The front bearing of a servo motor must not creep or shift in its aluminium seat under a thrust that varies from almost nothing to 750 N forward, so its outer ring has to be clamped from behind, in 3,000 motors a year. The ring is 72 mm outside, its seal begins at 60 mm diameter, and it stands 0.15 mm proud of the hub around it, which is about 81 mm across and has four M4 threads on an 86 mm circle, 90° apart, in bosses. A shaft collar of 39 mm turns in the middle, and the winding's resin begins 5 mm behind the bearing's rear face.

With only 5 mm before the resin, the retainer is a flat plate of S355, 4 mm thick, and its screws are countersunk. Plate and heads then leave 1 mm free; raised heads would touch the resin.

The bore is 63 mm, so the plate presses on the bearing's outer ring and stays clear of its seal and of everything that turns. Outside it measures 82 mm, enough to cover the hub. Four rounded lobes reach out to the screws, which lie beyond that edge.

Because the ring stands 0.15 mm proud, the screws bend the plate slightly and it acts as a stiff spring. The clamping force is estimated at 5 kN, or 1.25 kN a screw, many times the thrust.

The outline is laser-cut, which needs no die at 3,000 a year. The holes are drilled and countersunk in a jig, and zinc plating keeps rust away from the bearing.

The part in CadQuery (millimetres):

```python
"""Bearing retainer. Clamps the front bearing's outer ring from behind; z = 0 is the face that presses on the ring, and z points rearward."""

import cadquery as cq
from math import cos, hypot, radians, sin

RETAINER_BORE, RETAINER_D, RETAINER_T, RETAINER_SCREW_R, RETAINER_LOBE = 63, 82, 4, 43, 14


def polar(r, angle):
    return r * cos(radians(angle)), r * sin(radians(angle))


DIAGONALS = [45 + 90 * k for k in range(4)]
RETAINER_SCREWS = [polar(RETAINER_SCREW_R, angle - 45) for angle in DIAGONALS]
SUNK_HEAD = 9        # ISO 10642 M4


def retainer_blank():
    return (
        cq.Workplane("XY")
        .circle(RETAINER_D / 2)
        .extrude(RETAINER_T)
        .pushPoints(RETAINER_SCREWS)
        .circle(RETAINER_LOBE / 2)
        .extrude(RETAINER_T)
        .edges("|Z")
        .filter(lambda e: abs(hypot(e.Center().x, e.Center().y) - RETAINER_D / 2) < 0.01)
        .fillet(RETAINER_LOBE / 2)
    )


retainer = (
    retainer_blank()
    .faces(">Z")
    .workplane(origin=(0, 0, RETAINER_T))
    .hole(RETAINER_BORE)
    .pushPoints(RETAINER_SCREWS)
    .cskHole(4.5, SUNK_HEAD, 90)
)

result = retainer
```
